Please design the lid of the toy's gear case; 200,000 a year. Datum: drive axle, mid-width; x rearward, z up, mm.

The ABS case below is 14 wide outside, 11 inside, from x -6.1 to 23.4. Lid and case share the bearings: 1.5 half shafts at (0, 0), 1.0 pins at x 5.5 (turning) and 12.25 (fixed), z 1.5, and a 6.0 motor can at x 19, z 1.5. Gear tips reach 4.76 from the axle and 5.66 from both pins. Tooth forces stay under 3 N.

A swinging arm, 3 wide with a round end centred at (4.36, 4.38), must stop there, at y 4.3 to 5.3.

Case bosses take 1.7 screws at (-7.9, y 0, z 0) and (25.3, y 3, z 1.5), with 1.4 pegs at y -3.3 and -4.4 beside them. Between the rear screw and peg another case boss, 3.6 wide about y -0.9, runs rearward from x 23.7 and rises to z 4.2. Behind them stands the case's cell box, its front at x 26.92 at z 1.5. A 1.5 post on the toy's head locates at (-1.6, y -5.6), tip at z 4.7. Hold down a switch, 8.6 x 3.7, centred at (17.6, y -9.1), top at z -0.3. Four 0.6 leads cross the roof between y -3.8 and 4.7.

The lid has to close every bearing while dropping straight down, so its joint face is stepped: z 0 ahead of x 2.8, and z 1.5 behind. Each seat is then a half round that the mould can release without a slide. A side block stops the arm.

ABS, injection moulded, matches the case and suits the volume. The roof is 1.15 mm thick and clears the highest gear tips by 0.25 to 0.3 mm.

Ribs and side blocks give each half shaft an inner and an outer bearing. Shaft seats have 0.08 mm of play. The motor's seat is 5.92 mm, so the screws clamp the can with 0.08 mm of squeeze. The pin at x 12.25 gets only 0.02 mm, as its gear turns on it.

Two lugs, 1.1 mm thick, take screws and pegs; the rear one is notched round the boss between them. The rear lug ends at x 26.75, which gives a gap of 0.17 mm to the cell box and leaves 0.45 mm of plastic behind the screw hole. If it ended at x 26.9, the gap would be only 0.02 mm, while the play on the pegs lets the lid shift by 0.05 mm, so it could jam on its way down. Two fingers reach out over the switch. A 1.7 mm hole receives the head's post, and four studs on the roof keep the leads in their lane.

The part in build123d (millimetres):

```python
"""Gear cover. Here x = 0 is at the toy's mouth and z = 0 on the floor, so the brief's datum, the drive axle, lies at x 26, z 7."""

import math
from build123d import *

WALL = 1.1
DRAFT = 1
PLAY = 0.2  # of moulded running fits
DOWEL_D = 1.6
DOWEL_HOLE = 1.7
CLEAR_D = 2
BOSS_D = 3.5
AXLE = (26, 7)
HEAD_REST, HEAD_REST_Z = (24.4, -5.6), 11.7  # a post that stands in a hole of the gear cover and keeps the head straight
STAGE_CENTRES = 6.75
AXLE_CENTRES = 5.7
ARM_CENTRES = 3.1
PLANET_AXLE_CENTRES = 6.18
GEAR_Z = 8.5
GEAR_PIN_D = 1
GEAR_PIN_LENGTH = 13
GEAR_PLAY = 0.08
ARM_WIDTH = 3
GATE_RELIEF = (2.6, 0.4)
SHAFT_D = 1.5
MOTOR_D = 6
MOTOR_Y = (-3.5, 8.5)
MOTOR_SQUEEZE = 0.08
MOTOR_RIB_Y = (-3.9, -2.1)
TUB_X, TUB_INNER, TUB_OUTER = (19.9, 49.4), 5.5, 7
RIB_Y, BLOCK_Y = (0.75, 1.75), 4.2  # inner and outer bearing of each half shaft
COVER_SCREWS = [(18.1, 0, AXLE[1]), (51.3, 3, GEAR_Z)]
COVER_PEGS = [(18.1, -3.3, AXLE[1]), (51.3, -4.4, GEAR_Z)]
COVER_ROOM = [(20.9, 5, 0), (21.05, 12.05, 4), (26, 12.05, 1.5), (28.6, 14.4, 2), (41.2, 14.4, 3), (45, 11.8, 1.5), (48.3, 11.8, 2.5), (48.45, 5, 0)]
COVER_WALL, COVER_LUG = 1.15, 1.9
SWITCH_AT = (43.6, -9.1, 3.2)
SWITCH_SIZE = (8.6, 3.7, 3.5)
CELL_AT = (60, -0.5, 7.95)
DOOR_SCREW = (51.3, -0.9)


def tan(degrees):
    return math.tan(math.radians(degrees))


def toward(a, b):
    return math.degrees(math.atan2(b[1] - a[1], b[0] - a[0]))


def polar(centre, radius, degrees):
    return centre[0] + radius * math.cos(math.radians(degrees)), centre[1] + radius * math.sin(math.radians(degrees))


def corner_angle(a, b, opposite):
    """The angle between the sides a and b of a triangle."""
    return math.degrees(math.acos((a * a + b * b - opposite * opposite) / (2 * a * b)))


SECOND = (AXLE[0] + math.sqrt(AXLE_CENTRES**2 - (GEAR_Z - AXLE[1]) ** 2), GEAR_Z)
FIRST = (SECOND[0] + STAGE_CENTRES, GEAR_Z)
MOTOR = (FIRST[0] + STAGE_CENTRES, GEAR_Z)
ARM_REVERSE = toward(SECOND, AXLE) + 360 - corner_angle(ARM_CENTRES, AXLE_CENTRES, PLANET_AXLE_CENTRES)
STEP_X = polar(SECOND, ARM_CENTRES, ARM_REVERSE)[0] - ARM_WIDTH / 2  # the arm's reverse stop, and the step in the gear case's joint


def about(middle, size):
    return middle - size / 2, middle + size / 2


def sided(side, span):
    return tuple(side * v for v in span)


def Pad(x, y, z, draft=0, mode=Mode.ADD):
    """A block whose x and y spans hold at z[0], and whose sides lean in by the draft toward z[1]."""
    (x0, x1), (y0, y1), height = sorted(x), sorted(y), abs(z[1] - z[0])
    low, high = (0, height * tan(draft)) if z[1] > z[0] else (height * tan(draft), 0)
    dx, dy, inset = x1 - x0 - 2 * low, y1 - y0 - 2 * low, high - low
    plane = Plane((x0 + low, y1 - low, min(z)), x_dir=(1, 0, 0), z_dir=(0, -1, 0))
    return BasePartObject(Solid.make_wedge(dx, height, dy, inset, inset, dx - inset, dy - inset, plane), mode=mode)


def Post(at, d, z, draft=0, lead=0, mode=Mode.ADD):
    """A round boss or hole along z, d across at z[0], narrowing by the draft toward z[1], where it may have a lead-in."""
    return BasePartObject(round_bar(d, abs(z[1] - z[0]), draft, lead, Plane((at[0], at[1], z[0]), x_dir=(1, 0, 0), z_dir=(0, 0, z[1] - z[0]))), mode=mode)


def Pin(at, d, y, lead=0, mode=Mode.ADD):
    """A round peg or hole along y at (x, z), with a lead-in at y[1]."""
    return BasePartObject(round_bar(d, abs(y[1] - y[0]), 0, lead, Plane((at[0], y[0], at[1]), x_dir=(1, 0, 0), z_dir=(0, y[1] - y[0], 0))), mode=mode)


def Rib(outline, y, z, draft=DRAFT, mode=Mode.ADD):
    """A side outline extruded over the span y, which holds at z[0] and narrows by the draft toward z[1]."""
    with BuildPart(mode=Mode.PRIVATE) as rib:
        extrude(outline, 40, both=True)
        Pad((-150, 150), y, z, draft, mode=Mode.INTERSECT)
    return BasePartObject(rib.part, mode=mode)


def round_bar(d, length, draft, lead, plane):
    r0, r1 = d / 2, d / 2 - length * tan(draft)
    tip = [(r1, length - lead), (r1 - lead, length)] if lead else [(r1, length)]
    section = Face(Wire.make_polygon([plane.from_local_coords((r, 0, z)) for r, z in [(0, 0), (r0, 0), *tip, (0, length)]]))
    return Solid.revolve(section, 360, Axis(plane.origin, plane.z_dir))


def outline(corners, plane=Plane.XZ):
    """A polygon from corners (u, v, radius)."""
    with BuildSketch(plane) as sketch:
        Polygon(*[c[:2] for c in corners], align=None)
        for u, v, radius in corners:
            if radius:
                fillet(sketch.vertices().sort_by_distance((u, v, 0))[0], radius)
    return sketch.sketch if sketch.sketch.faces()[0].normal_at().dot(plane.z_dir) > 0 else Sketch([-sketch.sketch.faces()[0]])


def shaft_seats():
    """The half-round recesses that chassis and gear cover share."""
    with BuildPart() as seats:
        Pin(AXLE, SHAFT_D + GEAR_PLAY, (-TUB_OUTER - 1, TUB_OUTER + 1))
        for at, play in ((SECOND, GEAR_PLAY), (FIRST, 0.02)):
            Pin(at, GEAR_PIN_D + play, about(0, GEAR_PIN_LENGTH + PLAY / 2))
        for at, side, face in ((AXLE, -1, BLOCK_Y), (AXLE, 1, BLOCK_Y), (FIRST, -1, TUB_INNER), (MOTOR, -1, TUB_INNER)):
            Pin(at, GATE_RELIEF[0], sided(side, (face - 0.3, face + GATE_RELIEF[1])))  # clears the scar of the gear's gate
        Pin(MOTOR, MOTOR_D - MOTOR_SQUEEZE, (MOTOR_Y[0], MOTOR_Y[1]))
        Pin(MOTOR, 4.2, (MOTOR_RIB_Y[0] - 0.6, MOTOR_Y[0]))
    return seats.part


def cover_outline(grow):
    with BuildSketch(Plane.XZ) as sketch:
        add(outline(COVER_ROOM, Plane.XY))
        if grow:
            offset(amount=grow)
    return sketch.sketch


roof = max(z for _, z, _ in COVER_ROOM)
with BuildPart() as cover:
    Rib(cover_outline(COVER_WALL), about(0, 2 * TUB_OUTER), (AXLE[1], 20))
    with BuildPart(mode=Mode.SUBTRACT):
        Rib(cover_outline(0), about(0, 2 * TUB_INNER + 0.1), (AXLE[1] - 1, 20))
        for side in (-1, 1):
            Pad((TUB_X[0], AXLE[0] + 2), sided(side, RIB_Y), (AXLE[1], 20), -DRAFT, mode=Mode.SUBTRACT)
            Pad((TUB_X[0], STEP_X - 0.08), sided(side, (BLOCK_Y, TUB_OUTER)), (AXLE[1], 20), -DRAFT, mode=Mode.SUBTRACT)
        Pad((MOTOR[0] - 4.1, TUB_X[1]), MOTOR_RIB_Y, (GEAR_Z, 20), -DRAFT, mode=Mode.SUBTRACT)
    Pad((STEP_X - 0.08, TUB_X[1] + 1), about(0, 20), (0, GEAR_Z), mode=Mode.SUBTRACT)
    # Screw lugs; the rear one ends 0.17 short of the cell box, as the lid can shift by 0.05 on its pegs
    for (x, y, z), (_, peg_y, _), span in zip(COVER_SCREWS, COVER_PEGS, [(COVER_SCREWS[0][0] - COVER_LUG, TUB_X[0] + 0.7), (TUB_X[1] - 0.7, COVER_SCREWS[1][0] + 1.45)]):
        Pad(span, (peg_y - 1.7, y + COVER_LUG), (z, z + WALL))
        Post((x, y), CLEAR_D, (z, z + WALL), mode=Mode.SUBTRACT)
        Post((x, peg_y), DOWEL_D - 0.1, (z, z + WALL), mode=Mode.SUBTRACT)
    Pad((DOOR_SCREW[0] - 1.7, CELL_AT[0]), about(DOOR_SCREW[1], BOSS_D + 2 * PLAY), (GEAR_Z, GEAR_Z + WALL), mode=Mode.SUBTRACT)
    Post(HEAD_REST, DOWEL_HOLE, (HEAD_REST_Z, roof), mode=Mode.SUBTRACT)
    # Two fingers hold the switch down, and four studs guide the leads
    for side in (-1, 1):
        x = about(SWITCH_AT[0] + side * (SWITCH_SIZE[0] / 2 - 0.6), WALL)
        Pad(x, (SWITCH_AT[1] - 1, -TUB_OUTER + 0.5), (GEAR_Z, GEAR_Z + 2))
        Pad(x, about(SWITCH_AT[1], 2), (GEAR_Z, SWITCH_AT[2] + SWITCH_SIZE[2]))
        for y in (1.7, 5.9):
            Post((FIRST[0] - 4, side * y), 1.2, (roof + 0.5, roof + COVER_WALL + 1.6), DRAFT)
    add(shaft_seats(), mode=Mode.SUBTRACT)

result = cover.part
```
